The upper arm of a small robot is a round sleeve with a drive in it. This piece closes the sleeve's lower end and carries the elbow. Make 100 a year.

Datum: the arm's axis, z = 0 at the top of the sleeve's drive, elbow toward −z.
- Sleeve: 64 mm outside, 58.5 mm bore, ending at z = −69. Six countersunk M3 holes lie at z = −64, at 30° and every 60°.
- The drive inside ends at z = −58.
- Elbow bracket: seated at z = −112, 58 mm across. It has a 12 mm pilot bore, six M3 holes on 23 mm at 30° and every 60°, and a 4 mm dowel hole at 0° on the same circle. Its screws reach 7 mm past the seat.
- Peak elbow torque: 20 Nm.
- The arm is moved fast, so mass counts.

Everything here is round about one axis, so I turn it from 6061-T6 and add only the holes on the mill and in a jig.

A spigot enters the sleeve by 10 mm with 0.07 mm of play and stops 1 mm short of the drive. Below it the outside continues the sleeve's 64 mm for 8 mm, then tapers to the bracket's 58 mm.

The inside is bored to 51.4 mm through the spigot, down to z = −72. The spigot's wall is then 3.5 mm, where 20 Nm gives 20,000 / 7,800 = 3 MPa. Strength isn't the limit. The spigot's 3.5 mm wall is there for the radial M3 threads.

Below the spigot there are no such threads, yet a straight bore would leave 6.3 mm of wall there, thinning to 3.9 mm at the end wall. The part would weigh 147 g instead of 113 g. So I open the bore out behind the spigot with a recessing tool: 58 mm from z = −72 to −77, then tapering to 53.2 mm at z = −105. That leaves 3 mm of wall, where 20 Nm still gives only 20,000 / 7,100 = 3 MPa.

The end wall is 7 mm, the length of thread that the bracket's screws reach. Outside their circle that thickness isn't needed, so eight 10 mm holes lighten it. A 2 mm high spigot centres the bracket.

CAD program (build123d, mm):

```python
"""Arm cone. The lower half of the upper arm; it ends in the pattern of a small output flange."""

import math
from typing import NamedTuple
from build123d import *

LEFT, RIGHT = -1, 1
SIDES = {LEFT: "left", RIGHT: "right"}
UPPER_ARM = 205
CAP = "ISO4762"
BUTTON = "ISO7380"
SUNK = "ISO10642"
PITCH = {2: 0.4, 2.5: 0.45, 3: 0.5, 4: 0.7, 5: 0.8, 6: 1, 16: 1}
LEAD_IN = 0.4  # chamfer on bores, spigots and shaft ends
SLIP = 0.03
WIDE_SLIP = 0.07


class Screws(NamedTuple):
    """A group of like screws. Each seat lies on the joint face, its z toward the head; grip is the length that is clamped."""
    standard: str
    d: float
    length: float
    grip: float
    seats: tuple

    def on(self, place):
        return self._replace(seats=tuple(place * seat for seat in self.seats))


def frame(at=(0, 0, 0), z=(0, 0, 1), x=None):
    return Plane(at, x_dir=x, z_dir=z).location


def bolt_circle(diameter, count, z=0, flip=False):
    return tuple(Rot(0, 0, 360 * (k + 0.5) / count) * Pos(diameter / 2, 0, z) * Rot(180 * flip, 0, 0) for k in range(count))


SPINDLE_SEAT = 7.3
ENCODER_GAP = 1.8  # from the spindle's magnet to the board; the encoder takes up half of it
GEAR_SPIGOT = 1.5
GEAR_FLANGE = 1.5
HOUSING_WALL = 6
WINDING_GAP = 1.4  # from the end turns to ring gear, housing and shield
STATOR_PIN = 2
SHIELD_T, SHIELD_SPIGOT, BOARD_T, SPIGOT_H = 1.5, 1.2, 1.6, 2
SOCKET_H = 5.4
SOCKET_SUNK = 2


class Drive(NamedTuple):
    """One size of joint drive. z = 0 is its output face, its body lies toward -z, its socket toward +x. Depths count from the output face."""
    size: str
    diameter: float
    length: float
    mount: float  # depth of the mounting face
    pilot: float  # diameter of the nose that centres the housing
    nose: float  # depth of the nose's end
    flange: float
    head: float  # depth of the output bearing
    bearing: str
    roller: tuple  # its bore, outside, width
    gear: float
    gear_length: float
    stages: tuple  # ratios of the first and the second planetary stage
    stator_length: float
    rotor_bore: float
    rotor: float
    spigot: float
    out_circle: float
    out_screw: int
    dowel: int
    mount_circle: float
    mount_screw: int
    mount_count: int
    idler: tuple  # bearing opposite the output
    rated: float  # Nm
    peak: float
    speed: float  # degrees a second
    amps: float  # in the motor's leads, at the peak
    lead: float  # hole in the board for each of the motor's leads
    lead_pitch: float
    motor: str
    grams: dict
    mount_turn: float = 0  # of the mounting screws against the socket

    stator = property(lambda d: d.diameter - 2 * HOUSING_WALL)
    gear_front = property(lambda d: d.head + d.roller[2])
    gear_back = property(lambda d: d.gear_front + d.gear_length)
    winding = property(lambda d: d.gear_back + WINDING_GAP)  # the stator's front
    tip = property(lambda d: d.gear_back - 1)  # of the rotor shaft, flush with its front bearing
    back = property(lambda d: d.gear_back + d.stator_length + (2 * WINDING_GAP + SHIELD_SPIGOT))  # the housing's end
    stator_pin = property(lambda d: frame((-d.stator / 2, 0, HOUSING_WALL + STATOR_PIN - d.back), (-1, 0, 0)))
    board = property(lambda d: d.back + 3.5)  # the board's underside
    rim = property(lambda d: d.back + SHIELD_T)  # of the cover
    ceiling = property(lambda d: d.board + BOARD_T + SOCKET_H + 0.5)
    joint = property(lambda d: d.gear_front + GEAR_SPIGOT + GEAR_FLANGE)  # the housing's front
    spindle_end = property(lambda d: d.board - ENCODER_GAP)  # flush with its magnet
    spindle = property(lambda d: d.spindle_end - d.gear_front + SPINDLE_SEAT)  # its length
    light = property(lambda d: d.board + BOARD_T + SOCKET_H / 2)  # middle of socket and light
    ring_pitch = property(lambda d: d.gear - 5)
    suns = property(lambda d: [d.ring_pitch / (ratio - 1) for ratio in d.stages])
    lead_x = property(lambda d: d.lead + 8.8 - d.stator / 2)
    leads = property(lambda d: [Pos(d.lead_x, d.lead_pitch), Pos(-math.hypot(d.lead_x, d.lead_pitch), 0), Pos(d.lead_x, -d.lead_pitch)])  # in board and shield
    kin = property(lambda d: SMALL if d.diameter == SMALL.diameter else d)  # whose shield, board and cover it has
    socket = property(lambda d: Pos(d.diameter / 2 - SOCKET_SUNK, 0, BOARD_T))
    idler_pocket = property(lambda d: d.idler[1] + SLIP)
    span = property(lambda d: (d.length + 1) / 2)  # middle of a fork to each cheek


SMALL = Drive("Small", diameter=58, length=58, mount=6, pilot=42, nose=4, flange=35, head=7.5, bearing="Small roller", roller=(30, 41, 5),
              gear=43, gear_length=15, stages=(8, 6), stator_length=14, rotor_bore=22, rotor=28,
              spigot=12, out_circle=23, out_screw=3, dowel=4, mount_circle=50, mount_screw=3, mount_count=6, idler=(12, 21, 5),
              rated=8.6, peak=20, speed=570, amps=6, lead=1.1, lead_pitch=8.4, motor="95 W, 0.2 Nm, 0.47 Nm",
              grams=dict(stator=66, rotor=15, ring=54, carrier=32, second_sun=20, sun=1, outer=11, inner=9))


def output_screws(d):
    return Screws(CAP, d.out_screw, {3: 10, 4: 12, 5: 12}[d.out_screw], {3: 3, 4: 4, 5: 3}[d.out_screw], bolt_circle(d.out_circle, 6))


class Fork(NamedTuple):
    """A cheek on a drive's output, an idler cheek behind the drive, and between them a foot that faces -z."""
    drive: Drive
    foot_drive: Drive  # whose output pattern the foot has
    reach: float  # axis to the foot's face
    width: float
    radius: float
    cheek: float
    offset: float = 0  # of the foot, along x
    pad: float = 0  # on the idler cheek, where it meets the foot

    foot = property(lambda f: frame((f.offset, 0, -f.reach), x=(0, -1, 0)))
    end = property(lambda f: frame((f.offset, f.drive.span - f.pad, FORK_FOOT / 2 - f.reach), (0, 1, 0), (1, 0, 0)))
    pin = property(lambda f: f.end * Pos(7, 0))
    screws = property(lambda f: Screws(BUTTON, 4, 16, f.cheek + f.pad, tuple(f.end * Pos(side * (f.width / 2 - 6), 0) for side in SIDES)))


FORK_FOOT = 8
SMALL_FORK = Fork(SMALL, SMALL, reach=55, width=40, radius=29, cheek=6, pad=2)
BRACKET_REACH = 38
SLEEVE_WALL, SLEEVE_LAP = 3, 10  # tubes round the yaw drives, and how far their lids reach in
CONE_LENGTH = UPPER_ARM - SMALL_FORK.reach - BRACKET_REACH  # arm yaw output to elbow bracket


def sleeve_bore(d):
    return d.diameter + 0.5


def sleeve_length(d):
    return d.length + 1 + SLEEVE_LAP


def sleeve_screws(d):
    seats = tuple(seat * Rot(0, 90, 0) for seat in bolt_circle(sleeve_bore(d), 6, SLEEVE_LAP / 2 - sleeve_length(d)))
    return Screws(SUNK, 3, 8, 2.5, seats)


def half_section(*corners):
    """A turned piece's section through corners (diameter, z); a third number chamfers that corner."""
    plain, points = [Vector(c[0] / 2, c[1]) for c in corners], []
    for k, corner in enumerate(corners):
        neighbours = (plain[k - 1], plain[(k + 1) % len(plain)])
        points += [plain[k] + (n - plain[k]).normalized() * corner[2] for n in neighbours] if len(corner) > 2 else [plain[k]]
    with BuildSketch(Plane.XZ) as outline:
        Polygon(*points, align=None)
    return outline.sketch


def disc(diameter, z0, z1, *places, mode=Mode.ADD):
    with Locations(*[place * Pos(0, 0, (z0 + z1) / 2) for place in places or [Pos()]]):
        Cylinder(diameter / 2, abs(z1 - z0), mode=mode)


def bore(diameter, z0, z1, *places):
    disc(diameter, z0, z1, *places, mode=Mode.SUBTRACT)


def tapped_depth(screws):
    return math.ceil(screws.length - screws.grip + 4 * PITCH[screws.d])


def tapped_holes(screws, depth=None):
    bore(screws.d, 0, -(depth or tapped_depth(screws)), *screws.seats)


CONE_END = frame((0, 0, -CONE_LENGTH), (0, 0, -1), (1, 0, 0))

d, joint = SMALL, -sleeve_length(SMALL)
lid, floor = sleeve_bore(d) - WIDE_SLIP, 7 - CONE_LENGTH
narrow = d.diameter - 2 * SLEEVE_WALL * (joint - 8 - floor) / (joint - 8 + CONE_LENGTH)  # the bore at the end wall; it tapers with the outside
with BuildPart() as cone:
    revolve(half_section(
        (lid - 7, joint + SLEEVE_LAP, LEAD_IN), (lid, joint + SLEEVE_LAP, LEAD_IN), (lid, joint), (d.diameter + 2 * SLEEVE_WALL, joint, LEAD_IN),
        (d.diameter + 2 * SLEEVE_WALL, joint - 8), (d.diameter, -CONE_LENGTH, LEAD_IN), (d.spigot - SLIP, -CONE_LENGTH),
        (d.spigot - SLIP, -CONE_LENGTH - SPIGOT_H, LEAD_IN), (0, -CONE_LENGTH - SPIGOT_H), (0, floor), (narrow, floor),
        (d.diameter, joint - 8), (d.diameter, joint - SLEEVE_WALL), (lid - 7, joint - SLEEVE_WALL)), Axis.Z)  # opened out behind the spigot
    tapped_holes(sleeve_screws(d))
    tapped_holes(output_screws(d).on(CONE_END))
    bore(d.dowel, 0, -9, CONE_END * Pos(d.out_circle / 2, 0))
    bore(10, -CONE_LENGTH, floor, *bolt_circle(39, 8))  # lightening holes

result = cone.part
```
